A gear on a reducer's downward shaft drives a 3,000 kg carriage along a hardened module 4 rack with a right-hand helix of 19.53 degrees; 100 are needed a year. The shaft is 40 k6 and 82 mm long below a 60 mm collar, with a 12 × 8 × 70 mm key and an M16 thread in its end; measured down from the collar, the rack's teeth lie between 51 and 90 mm. The shaft turns at 133 rpm, must give at least 0.8 m/s and brings 613 N·m at peak, in both directions; the gear has to pass a 140 mm opening, must go on without force on the reducer's bearings, and runs oiled among fine chips.

At 133 rpm, 0.8 m/s needs 360 mm per turn, or 27 teeth; the 140 mm opening allows 31. I take 30: 400 mm per turn, 0.89 m/s and an outside diameter of 135.3 mm. The helix is left-hand to match the rack.

At peak the teeth carry 613 / 0.0637 = 9.6 kN, in both directions, so the gear is 42CrMo4: turned, hobbed, broached, hardened and ground. The teeth are 40 mm wide at the lower end. A 70 mm hub carries them down from the collar, with a 2 mm radius where it meets the gear.

The 40.04 mm bore slides on by hand, so no pressing force reaches the bearings. The key carries the torque: 30.6 kN on about 58 × 3.4 mm is 155 MPa. Because the torque reverses, the play of bore and key is filled with oil-proof anaerobic retaining compound, on degreased metal; without it the gear would knock and wear the key.

The gear is 89 mm long, with a recess 62 mm wide and 5 mm deep below. The bore is therefore 84 mm long, 2 mm more than the shaft, so a disc under the shaft's screw clamps the gear and not the shaft's end.

The model, in FreeCAD:

```python
"""Pinion. z = 0 is its lower end; the shaft's collar bears on its top, at z = 89."""

import math
import FreeCAD as App
import Part
from FreeCAD import Vector

MODULE, HELIX, PRESSURE, BACKLASH = 4, 19.5283, 20, 0.2
CROSS_MODULE = MODULE / math.cos(math.radians(HELIX))
TOOTH_PITCH, SLANT = math.pi * CROSS_MODULE, math.tan(math.radians(HELIX))
CROSS_PRESSURE = math.atan(math.tan(math.radians(PRESSURE)) / math.cos(math.radians(HELIX)))
PINION_TEETH = 30
PINION_W = 40
PINION_L = 89
PINION_HUB = 70
PINION_RECESS = 62
PINION_RECESS_DEPTH = 5
PINION_ROOT = 2
SHAFT_D = 40
KEY_W = 12
KEYWAY_TO = 23.3
BORE_F7 = SHAFT_D + 0.04


def helical_gear(teeth, width, backlash):
    """Involute teeth with a left-hand helix; at z = 0 a tooth lies on the x axis."""
    pitch = teeth * CROSS_MODULE / 2
    base, root, tip = pitch * math.cos(CROSS_PRESSURE), pitch - 1.25 * MODULE, pitch + MODULE

    def polar(r, angle):
        return Vector(r * math.cos(angle), r * math.sin(angle), 0)

    def flank(r, turn, side):
        pressure = math.acos(min(base / r, 1))
        half = (TOOTH_PITCH / 2 - backlash) / (2 * pitch) + math.tan(CROSS_PRESSURE) - CROSS_PRESSURE - math.tan(pressure) + pressure
        return polar(r, turn + side * half)

    def radial(turn, side):
        return Part.makeLine(flank(root, turn, side), flank(base, turn, side))

    def involute(turn, side):
        curve = Part.BSplineCurve()
        curve.interpolate([flank(r, turn, side) for r in radii])
        return curve.toShape()

    radii = [base + (tip - base) * (k / 5) ** 1.5 for k in range(6)]
    edges = []
    for k in range(teeth):
        turn, following = 2 * math.pi * k / teeth, 2 * math.pi * (k + 1) / teeth
        edges += [
            radial(turn, -1),
            involute(turn, -1),
            Part.Arc(flank(tip, turn, -1), polar(tip, turn), flank(tip, turn, 1)).toShape(),
            involute(turn, 1),
            radial(turn, 1),
            Part.Arc(flank(root, turn, 1), polar(root, (turn + following) / 2), flank(root, following, -1)).toShape(),
        ]

    # a straight sweep, turned by a left-hand helix
    spine = Part.Wire([Part.makeLine(Vector(0, 0, 0), Vector(0, 0, width))])
    helix = Part.makeHelix(2 * math.pi * pitch / SLANT, width, 1, 0, True)
    sweep = Part.BRepOffsetAPI.MakePipeShell(spine)
    sweep.setAuxiliarySpine(helix, True, 0)
    sweep.add(Part.Wire(edges))
    sweep.build()
    sweep.makeSolid()
    return sweep.shape()


pinion = helical_gear(PINION_TEETH, PINION_W, BACKLASH)
pinion = pinion.fuse(Part.makeCylinder(PINION_HUB / 2, PINION_L - PINION_W, Vector(0, 0, PINION_W)))

hub_foot = [
    e for e in pinion.Edges
    if isinstance(e.Curve, Part.Circle)
    and abs(e.Curve.Radius - PINION_HUB / 2) < 1e-4
    and abs(e.CenterOfMass.z - PINION_W) < 1e-4
]
pinion = pinion.makeFillet(PINION_ROOT, hub_foot)

pinion = pinion.cut(Part.makeCylinder(BORE_F7 / 2, PINION_L))
top_edges = [e for e in pinion.Edges if abs(e.CenterOfMass.z - PINION_L) < 1e-4]
pinion = pinion.makeChamfer(1, top_edges)

pinion = pinion.cut(Part.makeCylinder(PINION_RECESS / 2, PINION_RECESS_DEPTH))
pinion = pinion.cut(Part.makeBox(KEYWAY_TO, KEY_W, PINION_L, Vector(0, -KEY_W / 2, 0)))

result = pinion
Part.show(result)
```
